The gas knobs of a broiler sit on a narrow steel flange at the right of its tower. We want a strong red field behind them, so that the cook finds the controls at a glance.

- Flange: 48.5 mm wide over the bends at its two edges. They are rounded to 2 mm outside, so it is flat from 2 to 46.5 mm from the inner edge. Take its inner edge and the tower's underside as datum.
- A corner of the flange is missing below 20 mm, from 29 mm out to the outer edge. The tower ends at 590 mm.
- Three 8 mm tap stems come through, 23 mm from the inner edge, at heights of 97, 267 and 437 mm. They turn, and are pushed in to light.
- The knobs are 43 mm across, and their skirts stand 6 mm off the flange. They are pushed in by 4 mm.
- Warm, greasy, wiped with degreaser every day.
- 1,500 a year.

Only 2 mm is left under a knob that is pushed in, so the strip has to be thin. It is 0.5 mm aluminium 5052, laser cut flat and painted red, then glued on. That leaves 1.5 mm under the skirt. Painted metal also suits a warm place better than a printed plastic film, whose edges could lift under degreaser.

It is 44.5 mm wide, set 2 mm from both edges of the flange, so it lies wholly on the flat. At 45 mm, its outer 0.5 mm would overhang the bend, where the steel falls away by up to 0.06 mm and a cloth could catch. It starts at 21 mm, just above the missing corner, and ends 2 mm below the tower's top.

The stem holes are 12 mm. That gives the turning stems 2 mm all round, and the 43 mm knobs hide the gap.

The part in OpenSCAD (millimetres):

```openscad
// Control strip.
//
// The origin is on the flange's face, at the tower's underside and the middle of its width.
// The flange's inner edge is at x = 220; z points up, and the knobs are toward -Y.

$fn = 96;

tower_x = 268.5;
tower_h = 590;
tab_h = 20;
strip_w = 44.5;  // as wide as the flat between the flange's bends
strip_t = 0.5;
burner_pitch = 170;
first_burner = 105;
burner_z = [for (i = [0:2]) first_burner + i * burner_pitch];
mixer_drop = 8;
tap_x = 243;
tap_z = [for (z = burner_z) z - mixer_drop];
stem_d = 8;

module block(xs, ys, zs) {
    translate([xs[0], ys[0], zs[0]])
        cube([xs[1] - xs[0], ys[1] - ys[0], zs[1] - zs[0]]);
}

module strip() {
    block([tower_x - 2 - strip_w, tower_x - 2], [-strip_t, 0], [tab_h + 1, tower_h - 2]);
}

module stems() {
    for (z = tap_z)
        translate([tap_x, 0, z])
            rotate([90, 0, 0])
                cylinder(d = stem_d + 4, h = 8, center = true);
}

difference() {
    strip();
    stems();
}
```
